In a 20 A mains outlet, this contact grips the plug's live blade and passes the current to a push-on connector. The blade is 6.35 mm wide and 1.4 to 1.5 mm thick. Each of its faces needs at least 12 N, so that friction holds the plug.

From the blade's centre, the chamber runs -5.0 to +5.5 mm along the blade's width and -3.6 to +5.7 mm across it. Depths are from the panel's front: a rear cap stops the contact at 17.5 mm, ribs stop it coming forwards at 12.4 mm, and the chamber ends 2 mm in front of the panel. The connector takes a 6.35 x 0.8 mm tab and is pushed on from behind a circuit board, whose back is 33.6 mm deep. The cap has a 6.75 x 1.2 mm slot for the tab, whose middle lies at -0.3 mm along the blade's width and -2.8 mm across it. Yearly need: 96,000.

The tab fixes the strip at 0.8 mm, so the whole contact is stamped and formed from one piece of that thickness. Phosphor bronze springs and conducts, and tin keeps the joints sound.

A U-shaped band 5 mm high sits between the cap and the ribs with 0.1 mm of play. From each wing a leaf 6 mm wide runs forward, closes to a throat of about 0.4 mm and flares to guide the blade.

A 1.4 mm blade parts each leaf by 0.5 mm. On a rigid root that would give 110,000 x 6 x 0.8³ / (4 x 10³) x 0.5 = 42 N. The band twists and takes about two thirds of the travel, which leaves an estimated 14 to 15 N, to be tested.

One wing runs on backwards as the tab, ending at 33.5 mm, level with the board's back. Up to the connector, its 5.1 mm² carries 20 A at 3.9 A/mm². A 1.7 mm hole takes the connector's detent.

The part in FreeCAD (millimetres):

```python
"""Live contact.

The origin is the blade's centre, level with the panel's front, and z runs forwards.
x runs across the blade as in the brief; y runs along its width, but the other way:
the web, at -y, faces the chamber's +5.5 mm wall.
"""

import math
import FreeCAD as App
import Part
from FreeCAD import Vector

BODY_H = 17.5
STRIP = 0.8
STRIP_R = 1.6
BAND = 5
KINK = 1
STRIP_BEND = STRIP_R + STRIP / 2
# half, web, ear, span, leaf: wings at x = +-half, web at y = -web, wings' end, the leaves' edges, their throat and tip
LIVE_CLIP = (2.8, 4.9, 4.3, (-2.9, 3.1), ((0.5, -2.5), (2, 1)))  # 15 N a leaf on the thinnest blade, 1.4
PUSH_ON = 6.35
PUSH_ON_DEPTH = 33.5
DETENT = (1.7, 4.5)


def leaf_line(root, leaf, side=1):
    """Corners of the middle of a leaf, from the back of the band to the tip."""
    return [(side * out, z) for out, z in ((root, -BODY_H), (root, BAND + KINK - BODY_H), *leaf)]


def strip(middle, span):
    """Strip along these corners; span lies along the normal of their plane."""
    normal = Vector(span).normalize()
    at = middle[0] - normal.cross((middle[1] - middle[0]).normalize()) * (STRIP / 2)
    edges = []
    # up one side of the strip and back down the other
    for path in (middle, middle[::-1]):
        ways = [(b - a).normalize() for a, b in zip(path, path[1:])]
        sides = [normal.cross(way) * (STRIP / 2) for way in ways]
        start, end = path[0] + sides[0], path[-1] + sides[-1]
        edges.append(Part.LineSegment(at, start).toShape())
        at = start
        for i, corner in enumerate(path[1:-1]):
            angle = ways[i].getAngle(ways[i + 1])
            setback = STRIP_BEND * math.tan(angle / 2)
            bend = corner - ways[i] * setback + sides[i]
            bend_end = corner + ways[i + 1] * setback + sides[i + 1]
            rise = (bend_end - bend).Length / 2 * math.tan(angle / 4)
            bend_middle = (bend + bend_end) * 0.5 + (ways[i] - ways[i + 1]).normalize() * rise
            edges.append(Part.LineSegment(at, bend).toShape())
            edges.append(Part.Arc(bend, bend_middle, bend_end).toShape())
            at = bend_end
        edges.append(Part.LineSegment(at, end).toShape())
        at = end
    return Part.Face(Part.Wire(edges)).extrude(span)


def contact(clip):
    half, web, ear, (near, far), leaf = clip
    corners = [(-half, ear), (-half, -web), (half, -web), (half, ear)]
    part = strip([Vector(x, y, -BODY_H) for x, y in corners], Vector(0, 0, BAND))
    for side in (-1, 1):
        middle = [Vector(x, near, z) for x, z in leaf_line(half, leaf, side)]
        part = part.fuse(strip(middle, Vector(0, far - near, 0)))
    return part


half, near = LIVE_CLIP[0], LIVE_CLIP[3][0]
tab = Part.makeBox(
    STRIP, PUSH_ON, PUSH_ON_DEPTH - BODY_H, Vector(-half - STRIP / 2, near, -PUSH_ON_DEPTH)
)
tip_edges = [
    edge for edge in tab.Edges
    if edge.BoundBox.XLength > STRIP / 2 and edge.BoundBox.ZMax < -BODY_H - 1
]
tab = tab.makeChamfer(1, tip_edges)
tab = tab.cut(
    Part.makeCylinder(
        DETENT[0] / 2,
        2 * STRIP,
        Vector(-half - STRIP, near + PUSH_ON / 2, DETENT[1] - PUSH_ON_DEPTH),
        Vector(1, 0, 0),
    )
)

result = contact(LIVE_CLIP).fuse(tab).removeSplitter()
Part.show(result)
```
